In a dredging head, sandy slurry runs at about 5 m/s through a duct along the inside of a round tube, and the duct needs its two side walls, eight a year. From the tube's axis and the bulkhead at its rear, with x toward the duct, the tube's inner radius is 258 mm; the duct's roof is an 8 mm folded plate 300 mm wide, centred, whose wet face slopes from x −128 at the bulkhead to x 158 at about 300 mm forward and then runs level to the mouth plate at 565 mm; and an 8 mm ramp of the same width rises at 30° from the tube's wall to x 136 at the bulkhead. A blocked mouth can put 0.9 bar of suction on the walls, and clear water stands behind them.

Sand at 5 m/s would soon thin ordinary steel, and nobody can reach inside to patch it. The walls are therefore 450 HB wear plate. A flat cut is all that the shape needs, so the hard plate is never bent.

Each wall stands against the roof's edge, its inner face 150 mm from the middle. Its outer face, at 158 mm, meets the tube at √(258² − 158²) = 204 mm, which sets the straight lower edge. The upper edge follows the roof and stands 8 mm past its dry face on the level part, as a ledge for a fillet weld outside the slurry.

At the bulkhead the wall is widest, 342 mm. As a strip held at both edges, 8 mm thick, it bears 0.09 × 342² / (2 × 8²) = 82 MPa at 0.9 bar. The wall is 565 mm long and closes against bulkhead and mouth plate.

The part in build123d (millimetres):

```python
"""Duct side, drawn flat: x from the tube's axis toward the duct, y forward along the tube, with the bulkhead at y = -600 and the mouth plate at y = -35."""

import math
from build123d import *

DN250 = dict(pipe=273, wall=8, flange=395, circle=350, bolts=12)  # EN 1092-1 PN10
TUBE_D = 540
TUBE_WALL = 12
BULKHEAD_Z = -620
BACK_T = 25
BACK_Z = -10
DUCT_X = 158
DUCT_W = 300
DUCT_T = 8
DUCT_KNEE = -300


def tangents(circles):
    """The straights of a line that runs round circles (x, y, r): r > 0 turns left, r < 0 right, 0 is a corner."""
    out = []
    for (x0, y0, r0), (x1, y1, r1) in zip(circles, circles[1:]):
        way = math.atan2(y1 - y0, x1 - x0) - math.asin((r1 - r0) / math.hypot(x1 - x0, y1 - y0))
        right = Vector(math.sin(way), -math.cos(way))
        out.append((Vector(x0, y0) + right * r0, Vector(x1, y1) + right * r1))
    return out


def edges_round(circles, closed=False):
    runs = tangents([*circles, circles[0]] if closed else circles)
    arcs = [Edge.make_tangent_arc(b, b - a, c) for (a, b), (c, _) in zip(runs, runs[1:] + runs[:closed]) if (c - b).length > 1e-6]
    return [Edge.make_line(a, b) for a, b in runs] + arcs


def outline(*circles):
    """A face bounded by a line round these corners (x, y) and circles (x, y, r), anticlockwise."""
    return Face(Wire(edges_round([(*c, 0)[:3] for c in circles], closed=True)))


def plate(face, t, holes=None, windows=()):
    """A flat piece on z = 0; holes: {diameter: points}."""
    with BuildPart() as part:
        extrude(face, amount=t, dir=(0, 0, 1))
        for d, points in (holes or {}).items():
            with Locations(*points):
                Hole(d / 2)
        for window in windows:
            extrude(window, amount=t, dir=(0, 0, 1), mode=Mode.SUBTRACT)
    return part.part


def bore_of(size):
    return size["pipe"] - 2 * size["wall"]


BULKHEAD_PLATE_T = 20
TUBE_R, DUCT_FOOT, DUCT_END = TUBE_D / 2 - TUBE_WALL, BULKHEAD_Z + BULKHEAD_PLATE_T, BACK_Z - BACK_T
DUCT_LINE = [(-bore_of(DN250) / 2, DUCT_FOOT, 0), (DUCT_X - 6 * DUCT_T, DUCT_KNEE, 6 * DUCT_T), (DUCT_X, DUCT_END, 0)]

wall, back, toe = math.sqrt(TUBE_R ** 2 - (DUCT_W / 2 + DUCT_T) ** 2), DUCT_X - 2 * DUCT_T, DUCT_LINE[0][0] - 10

result = plate(outline((toe, DUCT_FOOT), (wall, DUCT_FOOT), (wall, DUCT_END), (back, DUCT_END), (back, DUCT_KNEE), (toe, DUCT_FOOT + 15)), DUCT_T)
```
